This part carries and insulates the two live contacts of a 690 V fuse base, 30,000 a year, in a warm, dry switchboard. Measured from the panel and the base's middle, each contact lies 35 mm up and 56.75 mm above or below centre; it has four dowels 7 mm across and 1.8 high on a 22 × 17 grid, and an 11 mm collar, 2.6 long, for an M8 screw whose 24 mm washer and head end 15 mm behind the contact. Each contact passes on 32 N m of spanner torque and 200 N of pull. The base takes two M10 panel screws with 20 mm washers, 30 mm apart across and 25 lengthwise, or a 35 mm top-hat rail with 1 or 1.5 mm lips, onto which it is tilted. A sprung catch, 16 mm wide and 20 over its 45° runners, slides 3 mm at the lower lip; a screwdriver reaches it from the front, 24 mm below centre. Phase barriers fit four keyed grooves, 8.4 mm wide and 6.5 deep, in the sides at the corners of the deck. Shroud clips take four loops, 7.5 × 4.1 mm inside, beside the seats, and each side has a 13 mm notch with a 2 mm latch bar. Clearance is at least 8 mm, creepage 12.5.

Torque, insulation and a rail hook in one piece point to a glass-filled, flame-retardant nylon, injection moulded front to back. I core it from behind to 3 mm walls and 2 mm ribs.

Each seat is 3 mm thick, so the 2.6 mm collar ends inside it and the washer clamps plastic. Blind pockets, 7.2 mm wide, take the dowels. The live screw head sits between two ribs, 35 − 15 = 20 mm off the panel. A 2 mm blend joins seat to deck, where the spanner's torque passes.

The rail channel is 35.5 mm wide. Its fixed hook reaches 2.4 mm, and a window above it lets the mould form its face. The upper heel rises from 32 mm outward so that the base can tilt. Only the catch's undercut grooves need a slide; they widen towards the lower end so that it draws.

Each counterbore floor stands on the channel wall and on a foot that reaches the panel, inside the rail's trough.

The part in CadQuery (millimetres):

```python
"""Body."""

import cadquery as cq
from math import radians, tan

LENGTH = 239
WIDTH = 56
DRAFT, CORE_DRAFT, EDGE_R = 1, 0.5, 0.8
WALL, RIB, WELL_W = 3, 2, 25.5  # cored back; each live screw sits between two ribs, 20 off the panel
DECK_H, DECK_END = 21.5, 34
SEAT_H, SEAT_W, SEAT_START, SEAT_END, SEAT_R, BLEND_R = 35, 43, 38, 73, 2.5, 2
LEDGE_H = 1.5  # guides the contact onto its dowel holes
SHELF_Z, SHELF_T, SHELF_X, SHELF_END = 31, 2.5, 27, 73.5
BRACKET_X, GUSSET_START, GUSSET_END = 22, 45, 55
ARCH, ARCH_R = [(32, 0), (44.7, 2), (57.5, 17), (SHELF_END, 23.5)], 15  # under a seat: y, z; the raised heel lets the base tilt onto its rail
GROOVE_W, KEY_W, KEY_OUT, KEY_Z, KEY_H = 8.4, 2.8, 4.5, 4.5, 13  # grooves for phase barriers, and their keys
LOOP_X, LOOP_Y, LOOP_L, LOOP_H, LOOP_WALL, POCKET_L = 27.6, 59, 11.5, 4.5, 1.5, 7.5  # loops for shroud clips
NOTCH_L, NOTCH_X, BAR_Z, BAR_H = 13, 26, 7.5, 2  # side notches with a latch bar
FIXINGS = [(-15, 12.5), (15, -12.5)]  # IEC 60269-2, size 3
FIXING_D, COUNTERBORE_D, COUNTERBORE_Z = 10.5, 20.5, 9.8
FOOT_Y = 9.5  # feet carry the fixing screws' load to the panel, and stand inside a rail's trough
RELEASE_Y, RELEASE_D = -24, 8.2  # a screwdriver reaches the rail catch here
WINDOW_X, WINDOW_L, WINDOW_W = 6.7, 19.5, 5.5
RAIL_W, RAIL_FLOOR, RAIL_LEAD = 35.5, 5.4, 1.2  # IEC 60715 rails TH35-7.5 and TH35-15
HOOK_H, HOOK_REACH, HOOK_LEAD = 3.8, 2.4, 0.4
WEDGE_H, WEDGE_ANGLE = 0.7, 30  # slopes at the roots of hook and catch press either rail's lips onto the floor
CATCH_W = 16
PLAY = 0.3
RUNNER_W = 2
RUNNER_T = 1.2
BARB = 1
GUIDE_W = 4.3
STRIP = 3
JAWS_APART = 80
JAW_L = 33.5
COLLAR_THREAD = 8
DOWEL_D, DOWEL_H, DOWEL_PLAY, DOWEL_GRID = 7, 1.8, 0.2, (22, 17)  # they bear the terminal's 32 N m
JAW_Y = (JAWS_APART + JAW_L) / 2
COLLAR_D = COLLAR_THREAD + STRIP
RUNNER_X = CATCH_W / 2 + RUNNER_W
GUIDE_L = SEAT_START + WALL - RAIL_W / 2


def corners(x, y):
    """A point and its mirror images in both axes."""
    return sorted({(x, y), (-x, y), (x, -y), (-x, -y)})


def placed(solid, z, places):
    """Copies of a solid at the given places, at height z."""
    return cq.Workplane(origin=(0, 0, z)).pushPoints(places).eachpoint(lambda place: solid.moved(place))


def block(size, height, angle=DRAFT, z=0, places=((0, 0),)):
    """Extrudes centred rectangles along Z; a positive angle narrows them, a negative one widens them."""
    spread = 2 * abs(height) * tan(radians(max(-angle, 0)))
    solid = cq.Workplane().rect(size[0] + spread, size[1] + spread).extrude(abs(height), taper=abs(angle))
    if height * angle < 0:
        solid = solid.mirror("XY")
    if angle < 0:
        solid = solid.translate((0, 0, height))
    return placed(solid.val(), z, places)


def cone(d, height, angle, z, places):
    """Extrudes circles along Z; a positive angle narrows them, a negative one widens them."""
    end_r = d / 2 - abs(height) * tan(radians(angle))
    solid = cq.Solid.makeCone(d / 2, end_r, abs(height), cq.Vector(0, 0, 0), cq.Vector(0, 0, height))
    return placed(solid, z, places)


def shelf(height):
    """Plate with the outline of the shelf round the upper seat."""
    right = [(SHELF_X, SEAT_START + WALL), (SHELF_X, LOOP_Y + LOOP_L / 2), (SEAT_W / 2 - EDGE_R, SHELF_END)]
    left = [(-x, y) for x, y in reversed(right)]
    plan = cq.Sketch().polygon([*right, *left, right[0]]).vertices(">Y").fillet(SEAT_R).reset()
    return cq.Workplane().placeSketch(plan).extrude(height, taper=DRAFT)


def runner_groove():
    """The room in which one of the catch's dovetailed runners slides; it widens toward the lower end."""
    sections = []
    for run in (-PLAY, GUIDE_L + PLAY):
        section = (
            cq.Workplane("XZ", origin=(CATCH_W / 2, -RAIL_W / 2 - run, HOOK_H))
            .polyline([(-BARB, -RUNNER_W), (0, -RUNNER_W), (RUNNER_W, 0), (RUNNER_W, RUNNER_T), (-BARB, RUNNER_T)])
            .close()
            .offset2D(PLAY / 3 + run * tan(radians(CORE_DRAFT)), "intersection")
        )
        sections.append(section.val())
    return cq.Workplane(obj=cq.Solid.makeLoft(sections, True))


def body_front():
    """The front and sides of the body, still solid behind."""
    # Upper half of the deck, blended into the seat; the seat's ledge
    seat_plan = cq.Sketch().rect(SEAT_W, SEAT_END - SEAT_START).vertices().fillet(SEAT_R).reset()
    seat = (
        cq.Workplane(origin=(0, (SEAT_START + SEAT_END) / 2, 0))
        .placeSketch(seat_plan)
        .extrude(SEAT_H + LEDGE_H, taper=DRAFT)
    )
    seat_foot = cq.selectors.BoxSelector(
        (-SEAT_W / 2, SEAT_START, DECK_H - PLAY), (SEAT_W / 2, SEAT_END, DECK_H + PLAY)
    )
    below_shelf = cq.Workplane().box(WIDTH, LENGTH, SHELF_Z, centered=(True, False, False))
    lower_half = cq.Workplane().box(WIDTH, LENGTH, DECK_H, centered=(True, False, False))
    front = (
        block((WIDTH, LENGTH), DECK_H)
        .union(seat)
        .edges(seat_foot)
        .fillet(BLEND_R)
        .cut(below_shelf.translate((0, SEAT_START + WALL + EDGE_R, 0)))
        .cut(lower_half.translate((0, -LENGTH, 0)))
        .cut(block((WIDTH, WIDTH), LEDGE_H, -DRAFT, SEAT_H, [(0, JAWS_APART / 2 - PLAY + WIDTH / 2)]))
    )

    # Shelf, gusseted bracket and clip loops
    x = BRACKET_X + WIDTH / 2
    top = (
        shelf(SHELF_T)
        .translate((0, 0, SHELF_Z))
        .cut(block((WIDTH, POCKET_L), SHELF_T, -DRAFT, SHELF_Z, [(-x, LOOP_Y), (x, LOOP_Y)]))
    )
    wide, narrow = 2 * SHELF_X - BRACKET_X, 2 * BRACKET_X - SHELF_X
    low, high = 2 * GUSSET_START - GUSSET_END, 2 * GUSSET_END - GUSSET_START
    gussets = (
        cq.Workplane()
        .polyline([(wide, low), (narrow, high), (-narrow, high), (-wide, low)])
        .close()
        .extrude(SHELF_Z, taper=DRAFT)
    )
    bracket = (
        shelf(SHELF_Z)
        .intersect(block((2 * BRACKET_X, LENGTH), SHELF_Z).union(gussets))
        .mirror("XY")
        .translate((0, 0, SHELF_Z))
    )
    x = (BRACKET_X + LOOP_X - LOOP_WALL) / 2
    loops = block((2 * LOOP_X, LOOP_L), -LOOP_H, DRAFT, SHELF_Z, [(0, LOOP_Y)]).cut(
        block((LOOP_X - BRACKET_X - LOOP_WALL, POCKET_L), -LOOP_H, -DRAFT, SHELF_Z, [(-x, LOOP_Y), (x, LOOP_Y)])
    )
    front = front.union(top).union(bracket).union(loops)
    front = front.union(front.mirror("XZ"))

    # Holes for the contacts' collars and pockets for their dowels
    dx, dy = DOWEL_GRID
    dowels = corners(dx / 2, JAW_Y - dy / 2) + corners(dx / 2, JAW_Y + dy / 2)
    front = front.cut(cone(COLLAR_D + PLAY, WALL, -DRAFT, SEAT_H - WALL, corners(0, JAW_Y)))
    front = front.cut(cone(DOWEL_D + DOWEL_PLAY, -DOWEL_H - DOWEL_PLAY, CORE_DRAFT, SEAT_H, dowels))

    # Side notches and barrier grooves
    front = front.cut(block((WALL, NOTCH_L), DECK_H, -DRAFT, BAR_Z + BAR_H, corners(NOTCH_X + WALL / 2, 0)))
    grooves = corners((SEAT_W + GROOVE_W) / 2, DECK_END + GROOVE_W / 2)
    front = front.cut(block((GROOVE_W, GROOVE_W), SHELF_Z + SHELF_T, -DRAFT, 0, grooves))
    for z in (DECK_H, SHELF_Z + SHELF_T):
        front = (
            front.edges()
            .filter(
                lambda edge: abs(edge.Center().z - z) < PLAY
                and abs(edge.Center().x) > BRACKET_X + EDGE_R
                and edge.BoundingBox().zlen < 0.01
            )
            .fillet(EDGE_R)
        )
    # The two keys in each barrier groove, with their roots in its walls
    keys = corners(SEAT_W / 2, DECK_END) + corners(SEAT_W / 2, DECK_END + GROOVE_W)
    front = front.union(block((2 * KEY_OUT, 2 * KEY_W), KEY_H, DRAFT, KEY_Z, keys))

    # Counterbored fixing holes, release hole, and the window over the rail hook
    for places, d, z in ((FIXINGS, FIXING_D, RAIL_FLOOR), (FIXINGS, COUNTERBORE_D, COUNTERBORE_Z),
                         ([(0, RELEASE_Y)], RELEASE_D, RAIL_FLOOR)):
        front = front.cut(cone(d, DECK_H, -CORE_DRAFT, z, places))
    window = [(WINDOW_X, (RAIL_W - WINDOW_W) / 2)]
    front = front.cut(block((WINDOW_L, WINDOW_W), DECK_H, -CORE_DRAFT, HOOK_H - HOOK_LEAD, window))

    # Face of the hook: it opens for the tilted lip, and has a wedge at its root
    run = WEDGE_H * tan(radians(WEDGE_ANGLE))
    hook = (
        cq.Workplane("YZ", origin=(WINDOW_X - (WINDOW_L + PLAY) / 2, RAIL_W / 2, HOOK_H))
        .polyline([(-HOOK_REACH, -HOOK_LEAD), (run, -HOOK_LEAD), (run, 2 * WEDGE_H), (-run, 0)])
        .close()
        .extrude(WINDOW_L + PLAY)
    )
    return front.union(hook)


def cells(height):
    """Hollows behind the deck, between its walls and the catch's guides."""
    return (
        block((WIDTH - 2 * WALL, 2 * (DECK_END - RIB)), height, CORE_DRAFT)
        .union(block((SEAT_W - 2 * RIB, 2 * SEAT_START), height, CORE_DRAFT))
        .cut(block((WIDTH, GUIDE_W), height, -CORE_DRAFT, 0, corners(0, (RAIL_W + WALL) / 2)))
        .cut(block((WALL, RAIL_W), height, -CORE_DRAFT, 0, corners(NOTCH_X - RIB + WALL / 2, 0)))
        .cut(block((WINDOW_L + 2 * RIB, WINDOW_W + RIB), height, -CORE_DRAFT, 0,
                   [(WINDOW_X, (RAIL_W - WINDOW_W - RIB) / 2)]))
        .cut(block((GUIDE_W, GUIDE_L), height, -CORE_DRAFT, 0,
                   [(side * (CATCH_W + PLAY + GUIDE_W) / 2, -(RAIL_W + GUIDE_L) / 2) for side in (-1, 1)]))
    )


body = body_front()

# Arches under the seats
arch = (
    cq.Workplane("YZ", origin=(-WIDTH / 2, 0, 0))
    .polyline([*ARCH, (SHELF_END, 0)])
    .close()
    .extrude(WIDTH)
    .edges(cq.selectors.NearestToPointSelector((0, *ARCH[2])))
    .fillet(ARCH_R)
)
body = body.cut(arch).cut(arch.mirror("XZ"))

# The catch's housing runs on level through the lower heel
body = body.union(
    block((CATCH_W + PLAY + 2 * GUIDE_W, SEAT_START + WALL), RIB, -DRAFT, 0, [(0, -(SEAT_START + WALL) / 2)])
)

# Rail channel round the fixed hook, and the side notches behind their bars
channel_w = RAIL_W + 2 * (RAIL_FLOOR - HOOK_H + HOOK_LEAD) * tan(radians(CORE_DRAFT))
channel = block((2 * WIDTH, channel_w), -RAIL_FLOOR, -DRAFT, RAIL_FLOOR).cut(
    block((WINDOW_L - PLAY, 2 * HOOK_REACH), -RAIL_FLOOR, DRAFT, RAIL_FLOOR, [(WINDOW_X, RAIL_W / 2)])
)
body = body.cut(channel)
body = body.cut(block((WALL, NOTCH_L), -BAR_Z, -DRAFT, BAR_Z, corners(NOTCH_X + WALL / 2, 0)))

# Hollows behind the deck: shallow between its walls and the catch's guides, deep round its bosses
depth = DECK_H - WALL
deep_cells = (
    cells(depth)
    .cut(cone(COUNTERBORE_D + 2 * RIB, depth, -CORE_DRAFT, 0, FIXINGS))
    .cut(cone(RELEASE_D + 2 * RIB, depth, -CORE_DRAFT, 0, [(0, RELEASE_Y)]))
    .cut(block((RIB, GUIDE_L), depth, -CORE_DRAFT, 0, [(0, RELEASE_Y - GUIDE_L / 2)]))
)
body = body.cut(cells(RAIL_FLOOR)).cut(deep_cells)

# Hollows behind the seats: the screw's well between two ribs
depth = SEAT_H - WALL
x = BRACKET_X - WALL
wide, narrow = SHELF_X - WALL, 2 * x - (SHELF_X - WALL)
high = 2 * GUSSET_END - GUSSET_START
gusset_hollows = (
    cq.Workplane()
    .polyline([(wide, GUSSET_START), (narrow, high), (-narrow, high), (-wide, GUSSET_START)])
    .close()
    .extrude(depth, taper=CORE_DRAFT)
)
rib_x = (WELL_W + RIB) / 2
wells = (
    block((2 * x, SEAT_END - SEAT_START - 2 * WALL), depth, CORE_DRAFT, 0, [(0, (SEAT_START + SEAT_END) / 2)])
    .union(gusset_hollows)
    .cut(block((RIB, WIDTH), depth, -CORE_DRAFT, 0, [(-rib_x, JAW_Y), (rib_x, JAW_Y)]))
)
body = body.cut(wells).cut(wells.mirror("XZ"))

# Track of the rail catch
body = body.cut(block((CATCH_W + PLAY, SEAT_START), RAIL_FLOOR, CORE_DRAFT, 0, [(0, -SEAT_START / 2)]))
groove = runner_groove()
body = body.cut(groove).cut(groove.mirror("YZ"))

# Lead-ins for the rail, on the channel's lower edge and behind the hook
lead_ins = (
    cq.Workplane("YZ", origin=(-WIDTH, 0, 0))
    .pushPoints([(-RAIL_W / 2, 0), (RAIL_W / 2 - HOOK_REACH, 0)])
    .polygon(4, 2 * RAIL_LEAD)
    .extrude(2 * WIDTH)
)
body = body.cut(lead_ins)

# Feet under the fixing holes; the catch passes between them on its way in
foot_room = cq.Workplane().box(WIDTH, FOOT_Y - EDGE_R, RAIL_FLOOR, centered=False)
core = (
    cq.Workplane()
    .center(*FIXINGS[1])
    .circle(COUNTERBORE_D / 2 - EDGE_R)
    .circle(FIXING_D / 2 + PLAY + EDGE_R)
    .extrude(RAIL_FLOOR)
    .intersect(foot_room.translate((RUNNER_X + PLAY / 2 + EDGE_R, EDGE_R - FOOT_Y, 0)))
)
# The core's outline, grown by the radius of the foot's rounded corners
outline = core.faces(">Z").wires().val()
root = outline.offset2D(EDGE_R)[0]
sole = outline.offset2D(EDGE_R - RAIL_FLOOR * tan(radians(DRAFT)))[0].translate(cq.Vector(0, 0, -RAIL_FLOOR))
foot = cq.Workplane(obj=cq.Solid.makeLoft([root, sole], True))
body = body.union(foot).union(foot.rotate((0, 0, 0), (0, 0, 1), 180))

result = body
```
